This sheet closes the top of a power cabinet, under a raised rain-hat style cap.

- Datum: the cabinet's vertical middle axis, and the top of its frame.
- Frame: 800 × 800 mm outside, corners cut off by 35 mm. An M5 nut sits in the middle of each side, 388 mm from the axis.
- The cap's skirt hangs round the top: inner face 398 mm from the axis, lower edge 1 mm above the frame. The cap stands on four M5 spacers that screw into the nuts.
- A fan on the axis hangs from this part and blows up through it: 120 mm square, 0.4 kg, bore 115 mm, M4 threads on a 105 mm square.
- One per cabinet, 60 a year.

The skirt comes down almost to the frame, so the roof has to lie inside it. I take the frame's outline and draw it in by 4 mm all round, to 792 mm square with the corners still cut. That leaves 2 mm to the skirt, and the edge still rests on the frame along each side.

A flat sheet is enough, since it carries only a 0.4 kg fan and the spacers stand directly over the frame. It is 2 mm DC01, cut by laser and powder coated, with no folds.

The holes follow the neighbours: 115 mm in the middle, so the fan's full bore is free; four of 4.5 mm for its screws; and four of 5.5 mm through which the spacers' studs reach the nuts. The spacers then clamp roof and cap support in one go, without screws of the roof's own.

The model, in CadQuery:

```python
"""Cabinet roof.

x = 0 in the cabinet's middle, y = 0 on its front, z = 0 on the floor:
the middle axis at the top of the frame is at (0, 400, 1622).
"""

from math import sqrt
import cadquery as cq

SHEET_T = 2
CAB_HALF = 400
CAB_DEEP = 800
CAB_CUT = 35
CAB_TOP = 1622
FAN_HOLES = 105
FAN_BORE = 115

CLEAR = {3: 3.4, 4: 4.5, 5: 5.5, 6: 6.6, 8: 9, 10: 11, 12: 13.5, 16: 17.5}

INSET = 2 * SHEET_T
ROOF_CUT = CAB_CUT - INSET * (2 - sqrt(2))
STUD_X = CAB_HALF - 12
STUD_Y = CAB_DEEP / 2 - 12
CAP_STUDS = [(0, -STUD_Y), (STUD_X, 0), (0, STUD_Y), (-STUD_X, 0)]

result = (
    cq.Workplane("XY", origin=(0, CAB_DEEP / 2, CAB_TOP))
    .box(2 * (CAB_HALF - INSET), CAB_DEEP - 2 * INSET, SHEET_T, centered=(True, True, False))
    .edges("|Z")
    .chamfer(ROOF_CUT)
    .faces(">Z")
    .workplane(origin=(0, CAB_DEEP / 2, CAB_TOP + SHEET_T))
    .pushPoints(CAP_STUDS)
    .hole(CLEAR[5])
    .pushPoints([(0, 0)])
    .hole(FAN_BORE)
    .rarray(FAN_HOLES, FAN_HOLES, 2, 2)
    .hole(CLEAR[4])
)
```
